A tracked carrier draws its cooling air, 250 m³/h, through the sloping plate under its nose, which faces ahead and down at 54 degrees to the ground and meets brush, stones and spray. The plate closes the gap between two hull walls 628 mm apart, and runs 271 mm down the slope from the nose's lower edge to the floor's front lip; it is joined to all four. A splash mesh of 560 x 225 mm is bonded behind it, centred across and with its middle 138 mm down from the upper edge. Air should enter at no more than 4 m/s before the mesh is counted. The yearly need is 40.

It can strike banks and stones, so I make it 3 mm S235, flat, laser-cut and welded in along its edges. Air enters through six slots 18 mm wide, in three rows of two. The upper and lower pairs are 236 mm long, the middle pair 172. Together they open 228 cm², so 250 m³/h enters at 0.069 / 0.0228 = 3.0 m/s.

The rows are 88 mm apart, which leaves 70 mm of solid plate between them, and a bridge of 38 mm or more at the centre ties these bars together. All slots stay at least 13 mm inside the mesh's edge, so there is a full border for the bond. Slots with round ends need no second operation, and the plate has no bends.

CAD program (build123d, mm):

```python
"""Vent plate."""

from math import hypot
from build123d import *

TUB = 3
NOSE_Y = -843
BAND_Z = 415
TUB_HALF = 317
FLOOR_FRONT = -685
LIP_Z = 195
VENT_SLOT_W, VENT_SLOT_X = 18, 137
VENT_SLOTS = ((52, 236), (140, 172), (228, 236))  # down the plate, length
VENT_L = hypot(FLOOR_FRONT - NOSE_Y, BAND_Z - LIP_Z)

with BuildPart() as plate:
    with BuildSketch():
        Rectangle(2 * (TUB_HALF - TUB), VENT_L, align=(Align.CENTER, Align.MIN))
        for down, length in VENT_SLOTS:
            with Locations((-VENT_SLOT_X, down), (VENT_SLOT_X, down)):
                SlotOverall(length, VENT_SLOT_W, mode=Mode.SUBTRACT)
    extrude(amount=TUB)

result = plate.part
```
